Between a robot's shoulder wall and its motor cover there is a 1 mm gap, to be sealed against daily hosing. From the motor's axis, forward and up in mm, the wall's edge has corners at (-125, -114) and (117, -114), rounded to 12, and at (117, 46), (65, 103), (-61, 103) and (-125, 34), rounded to 60. The cover has the same edge, but its floor lies higher, at -109.5, and its wall is 5 thick. M5 screws go through at (53, 91), (103, -99), (-111, -99) and (-113, 18), into cover bosses 24 across.

Under the cover's floor a foam strip, from -115 to -35 forward, butts against the gasket. Above it the floor is slotted for the cables from -101 to -49, right out through the cover's rim. At the back a slit rubber cable entry fills a notch in the rim, from -36 to -4 up, and bears on the gasket. The motor needs the middle open. The yearly number is 400.

I die-cut it from 1.2 mm NBR sheet, which the cover squeezes to 1.

The outside follows the wall's edge, not the cover's. Along the bottom it therefore reaches 4.5 mm below the cover's floor, and the foam strip has rubber to butt against. If it stopped at the cover, water could run in behind the end of the foam. At the floor's slot that isn't enough: for 52 mm no rim presses the gasket on the wall, and water could get in behind it. Before the cover goes on, I therefore have the gasket's bottom band glued to the wall with contact adhesive from -115 to -35 forward, which is 14 mm past the slot at each end. The foam's end is then glued to the gasket's lowest 4.5 mm, and no higher, so that the cover's floor can still press the foam down. The gasket stays on the wall when the cover comes off, and before a new one goes on, the old glue must be cleaned away.

The band is 7 mm wide along the sides and top, 2 more than the cover's wall, so a cover that sits slightly off still lies on rubber.

The screws stand inside that band, where the rubber would otherwise be missing. I leave a round pad 16 mm across at each, joined to the band, with a 5.5 mm hole. That keeps 5 mm of rubber round every screw, so water that creeps in along the thread can't spread to the motor, and the cover's bosses bear on the same thickness as its rim. The rest of the middle is cut away for the motor.

The model, in build123d:

```python
"""Gasket of the motor cover at J2, the shoulder joint.

x runs forward and y up from the robot's own origin; the motor's axis lies at (75, 450).
"""

from build123d import *

CUT = Mode.SUBTRACT
GASKET = 1.2
CLEAR = {2: 2.4, 2.5: 2.9, 3: 3.4, 4: 4.5, 5: 5.5, 6: 6.6, 8: 9, 10: 11}
TABLE_TOP = 335
FOAM_GAP = 5.5


def outline(points, radius=0):
    """A face through corners (x, y) or (x, y, own radius)."""
    face = Face(Wire.make_polygon([Vector(*p[:2]) for p in points]))
    for p in points:
        if r := p[2] if len(p) > 2 else radius:
            face = face.fillet_2d(r, [face.vertices().sort_by_distance(Vector(*p[:2]))[0]])
    return face if face.normal_at().Z > 0 else -face


def cut_sheet(shape, thick, holes=(), windows=()):
    """A flat piece on z = 0; holes are (points, diameter)."""
    with BuildPart() as piece:
        with BuildSketch():
            add(shape)
            for window in windows:
                add(window, mode=CUT)
            for points, d in holes:
                with Locations(*points):
                    Circle(d / 2, mode=CUT)
        extrude(amount=thick)
    return piece.part


J2_COVER_SCREWS = [(128, 541), (178, 351), (-36, 351), (-38, 468)]
COVER_FLOOR = TABLE_TOP + FOAM_GAP


def shoulder_outline(inset=0, low=TABLE_TOP + 1):
    return outline([(-50 + inset, low + inset, 12 - inset), (192 - inset, low + inset, 12 - inset), (192 - inset, 496 - inset / 2),
                    (140 - inset / 2, 553 - inset), (14 + inset / 2, 553 - inset), (-50 + inset, 484 - inset / 2)], 60 - inset)


# No rim presses the bottom band at the floor's slot, so it is glued to the wall from x = -40 to 40, and the foam's end to it.
outer = shoulder_outline()
inner = shoulder_outline(7, COVER_FLOOR)
screws = J2_COVER_SCREWS
thread = 5

with BuildSketch() as window:
    add(inner)
    with Locations(*screws):
        Circle(thread + 3, mode=CUT)

result = cut_sheet(outer, GASKET, [(screws, CLEAR[thread])], [window.faces().sort_by(SortBy.AREA)[-1]])
```
